A signal light stands on a thin mast above a sprayer's cabinets, and this part joins the mast to the 40 mm square cross tube beneath it, whose corners are rounded to a 4 mm radius. The mast is a steel tube of 25 mm outside and 21 mm bore, welded on upright at the centre; two M6 bolts go down through the cross tube, 35 mm either side of that centre along the tube, and the light's cable comes up the middle in a 19 mm rubber sleeve. A branch may catch the light with 100 N, 551 mm above the cross tube, from any side; 60 are made each year for outdoor use.

The worst pull is across the cross tube, where the foot is only 40 mm wide. The tube's rounded corners leave it a flat only 32 mm wide to stand on. The branch makes 55 N·m, and with 16 mm from the bolts to the tipping edge each bolt pulls 1.72 kN.

That force acts 22.5 mm outside the mast's wall and bends the plate by 39 N·m. At 40 × 6 mm the section has 240 mm³ and sees 161 MPa. A 4 mm plate would reach 363, above the yield of S235.

So it is a flat 6 mm plate, laser-cut to 94 × 40 mm with rounded corners. It is as wide as the cross tube, so nothing sticks out to catch. It has two 6.6 mm bolt holes and a 20 mm hole for the cable's sleeve, just inside the mast's bore.

CAD program (CadQuery, mm):

```python
"""Mast foot."""

import cadquery as cq

SIDES = (-1, 1)  # left, right
METRIC = {
    3: (0.5, 5.5, 2, 2.4, 4, 3.4),
    4: (0.7, 7, 2.8, 3.2, 5, 4.5),
    5: (0.8, 8, 3.5, 4.7, 6, 5.5),
    6: (1, 10, 4, 5.2, 7, 6.6),
    8: (1.25, 13, 5.3, 6.8, 9.2, 9),
    10: (1.5, 16, 6.4, 8.4, 11.4, 11),
    12: (1.75, 18, 7.5, 10.8, 14.4, 13.5),
    16: (2, 24, 10, 14.8, 19, 17.5),
}
CLEAR = {d: row[5] for d, row in METRIC.items()}
POST = (40, 2)
FOOT_T = 6
MAST_BOLT_Y = 35
GROMMET_HOLE = 20

result = (
    cq.Workplane("XY")
    .box(POST[0], 2 * MAST_BOLT_Y + 24, FOOT_T, centered=(True, True, False))
    .edges("|Z")
    .fillet(6)
    .faces(">Z")
    .workplane(origin=(0, 0, FOOT_T))
    .pushPoints([(0, s * MAST_BOLT_Y) for s in SIDES])
    .hole(CLEAR[6])
    .faces(">Z")
    .workplane(origin=(0, 0, FOOT_T))
    .hole(GROMMET_HOLE)
)
```
